On a pair of cabinet doors, this piece turns with the lock and catches behind the other leaf. The lock's spindle ends in an 8 mm square, 4.8 mm long, with an M5 thread in its end for a screw and a 15 mm washer. From the spindle's axis, its own leaf ends at 62 mm and the other begins at 66 mm; a stiffener on the other leaf starts at 71 mm. The backs of both leaves lie 1 mm below the seat of the square. The spindle turns through 90 degrees. Somebody pulling at the locked door may load the tip with 100 N. We need 40 a year.

The tongue is a flat lever, so it is laser cut from 5 mm stainless 304 and tumbled to take off the burrs. It reaches 76 mm from the spindle: 10 mm behind the other leaf, of which 5 mm lies over the stiffener.

The square hole is 8.3 mm, an easy fit on the spindle. At 5 mm the plate stands 0.2 mm proud of the square, so the washer clamps the tongue and not the spindle.

Width is 22 mm, and the weakest section is beside the hole. There 100 N at 76 mm gives 7,600 N mm on (22 - 8.3) x 5² / 6 = 57 mm³, or 133 MPa, below the yield of this steel. The 6 mm corners keep it from snagging on wires.

CAD program (FreeCAD, mm):

```python
"""Lock tongue."""

import FreeCAD as App
import Part
from FreeCAD import Vector

TONGUE_L = 76
TONGUE_W = 22
TONGUE_T = 5
TONGUE_SQUARE = 8

tongue = Part.makeBox(TONGUE_L + TONGUE_W / 2, TONGUE_W, TONGUE_T, Vector(-TONGUE_W / 2, -TONGUE_W / 2, 0))
corners = [e for e in tongue.Edges if e.BoundBox.ZLength > TONGUE_T / 2]
tongue = tongue.makeFillet(6, corners)

square = TONGUE_SQUARE + 0.3
tongue = tongue.cut(Part.makeBox(square, square, TONGUE_T + 2, Vector(-square / 2, -square / 2, -1)))

result = tongue
Part.show(result)
```
